Each drive wheel of a small AGV moves up and down on two of these rods, which hang from the chassis plate. Measure from the plate's underside, downward.

The plate is 15 mm thick and has a reamed 18 mm hole for each rod. The longest ball bushing that runs on it has a 25 mm bore and is 112 mm long; it travels 10 mm either way from its middle position. A 5 mm rubber ring stops it at each end. A 6 mm cap closes the rod above the plate and another below; the lower one must come off for a tyre change.

In an emergency stop the tyre pulls sideways with 207 N at floor level, 175 mm down. Assume one rod takes it all. The balls run on the rod for the life of the vehicle, on dry indoor floors. Make 400 a year.

Balls need a hard, ground track, so the rod starts as induction-hardened h6 shafting of 25 mm. Only its ends are turned, and the soft core can be tapped.

The working length adds up from the bushing: 112 + 2 x 10 of travel + 2 x 5 of rubber = 142 mm. Above it, a 17.96 mm spigot slides into the plate's hole. It is 14 mm long, 1 mm less than the plate, so the top cap clamps the plate against the rod's shoulder and doesn't bottom on the spigot.

The spigot is the weakest section. There the tyre gives 207 x 0.175 = 36 N m, or about 66 MPa with the thread's bore taken off.

Each end has an M8 thread 22 mm deep, so one screw holds each cap. With the lower one out, the wheel unit can slide off.

CAD program (FreeCAD, mm):

```python
"""Guide rod.

z = 0 is the rod's lower end and z points up, so the plate's underside is at z = 142.
PLATE_Z, BUSHING_Z and ROD_Z are heights above the floor.
"""

import FreeCAD as App
import Part
from FreeCAD import Vector

PITCH = {3: 0.5, 4: 0.7, 5: 0.8, 6: 1, 8: 1.25}  # ISO 261 coarse
PLATE_T = 15
PLATE_Z = 175
ROD_D = 25
ROD_SPIGOT = 18
ROD_THREAD = 22
WHEEL_TRAVEL = 10
BUSHING_L = 112
BUFFER_T = 5
BUSHING_Z = PLATE_Z - BUFFER_T - WHEEL_TRAVEL - BUSHING_L
ROD_Z = BUSHING_Z - WHEEL_TRAVEL - BUFFER_T
SLIP = 0.04


def half_section(*points):
    """Half the section of a round piece, as (diameter, z), to revolve about z."""
    corners = [Vector(d / 2, 0, z) for d, z in points]
    return Part.Face(Part.makePolygon(corners + corners[:1]))


def tapped(d, depth):
    """What a blind thread takes out below z = 0: the thread, three pitches of core hole and the drill's point."""
    core, floor = round(d - PITCH[d] + 0.01, 1), -depth - 3 * PITCH[d]
    section = half_section((0, 0), (d, 0), (d, -depth), (core, -depth), (core, floor), (0, floor - 0.3 * core))
    return section.revolve(Vector(0, 0, 0), Vector(0, 0, 1), 360)


shoulder, spigot = PLATE_Z - ROD_Z, ROD_SPIGOT - SLIP
top = shoulder + PLATE_T - 1
section = half_section((0, 0), (ROD_D - 2, 0), (ROD_D, 1), (ROD_D, shoulder), (spigot, shoulder), (spigot, top - 1), (spigot - 2, top), (0, top))
part = section.revolve(Vector(0, 0, 0), Vector(0, 0, 1), 360)
thread = tapped(8, ROD_THREAD)
part = part.cut(thread.translated(Vector(0, 0, top)))
part = part.cut(thread.rotated(Vector(0, 0, 0), Vector(1, 0, 0), 180))

result = part
Part.show(result)
```
